Inside a robot arm, a flat bundle of 14 leads and air tubes, 36.5 mm wide and 8.1 mm high, must be held still just before a joint that turns up to 170° each way, so that no plug feels the twist. Two of the leads, 6.5 and 5.5 mm thick, lie side by side in the middle of the bundle; the other 12, 4 mm thick at most, lie in two rows on both sides of them. The bundle is wound once in sponge rubber, 6 mm thick and 20 mm wide along the leads, which grips well when squeezed by about 40 % and must not let a hard edge touch a lead. Design the holder that presses it onto a flat face with two M4 fixing points 60 mm apart, one each side of the bundle; it sits dry in a closed housing, each arm has two, and we need 400 a year.

The sponge sets the height: 8.1 mm of leads plus two layers of 6 mm squeezed by 42 % make 15 mm, so that is the clear height under the bridge. Over the two thick leads in the middle the same layers are squeezed by only 29 and 21 %, short of the 40 % that grips well. Before the bundle is wound, a 1.5 mm strip of the same sponge must be laid over and under these two, which brings them to 43 and 37 %. The clear width is 43 mm, which leaves 3.2 mm for the sponge at each side.

A strip of 1.52 mm aluminium 5052-H32, laser cut and bent four times, does this without special tooling. The inside bend radius equals the thickness, which this soft alloy takes. When the feet are screwed flat, the height is fixed and the squeeze doesn't depend on the fitter's hand.

The feet reach 36 mm from the middle and have 4.5 mm holes at 30 mm. An M4 button head then clears the bend by 1.7 mm. The strip is 16 mm wide, so the 20 mm sponge stands out 2 mm on both sides and keeps the cut edges off the leads.

The model, in FreeCAD:

```python
"""Cable saddle."""

import math
import FreeCAD as App
import Part
from FreeCAD import Vector

THIN = 1.52
TRUNK_SADDLE = {"span": 43, "pitch": 60, "length": 72}
SADDLE_H = 15
SADDLE_W = 16


def side_plane(y):
    """The plane at y in which the saddle is seen along the leads: sketch x and y are its X and Z."""
    return App.Placement(Vector(0, y, 0), App.Rotation(Vector(1, 0, 0), 90))


def line(a, b):
    return Part.LineSegment(a, b).toShape()


def prism(outline, y0, y1):
    """An outline in that view, carried along the leads from y0 to y1."""
    face = Part.Face(outline).transformed(side_plane(y0).toMatrix())
    return face.extrude(Vector(0, y1 - y0, 0))


def rounded(points, radius):
    """A closed outline through points, with a radius (or one for each corner) at its corners."""
    points = [Vector(a, b, 0) for a, b in points]
    edges, ends = [], []
    for k, here in enumerate(points):
        r = radius[k] if isinstance(radius, (list, tuple)) else radius
        back = (points[k - 1] - here).normalize()
        on = (points[(k + 1) % len(points)] - here).normalize()
        half = back.getAngle(on) / 2
        start, stop = here + back * (r / math.tan(half)), here + on * (r / math.tan(half))
        ends.append((start, stop))
        if r:
            middle = here + (back + on).normalize() * (r / math.sin(half) - r)
            edges.append([Part.Arc(start, middle, stop).toShape()])
        else:
            edges.append([])
    return Part.Wire([e for k, corner in enumerate(edges) for e in (*corner, line(ends[k][1], ends[(k + 1) % len(points)][0]))])


CLEAR = {2.5: 2.9, 3: 3.4, 4: 4.5, 5: 5.5, 6: 6.6, 8: 9, 10: 11}
size = TRUNK_SADDLE

x, end, r = size["span"] / 2, size["length"] / 2, THIN
half = [(x, SADDLE_H), (x, 0), (end, 0), (end, THIN), (x + THIN, THIN), (x + THIN, SADDLE_H + THIN)]
radii = [r, r + THIN, 0, 0, r, r + THIN]
part = prism(rounded(half + [(-a, b) for a, b in half[::-1]], radii + radii[::-1]), -SADDLE_W / 2, SADDLE_W / 2)
for hole_x in (-size["pitch"] / 2, size["pitch"] / 2):
    part = part.cut(Part.makeCylinder(CLEAR[4] / 2, THIN + 2, Vector(hole_x, 0, -1)))

result = part
Part.show(result)
```
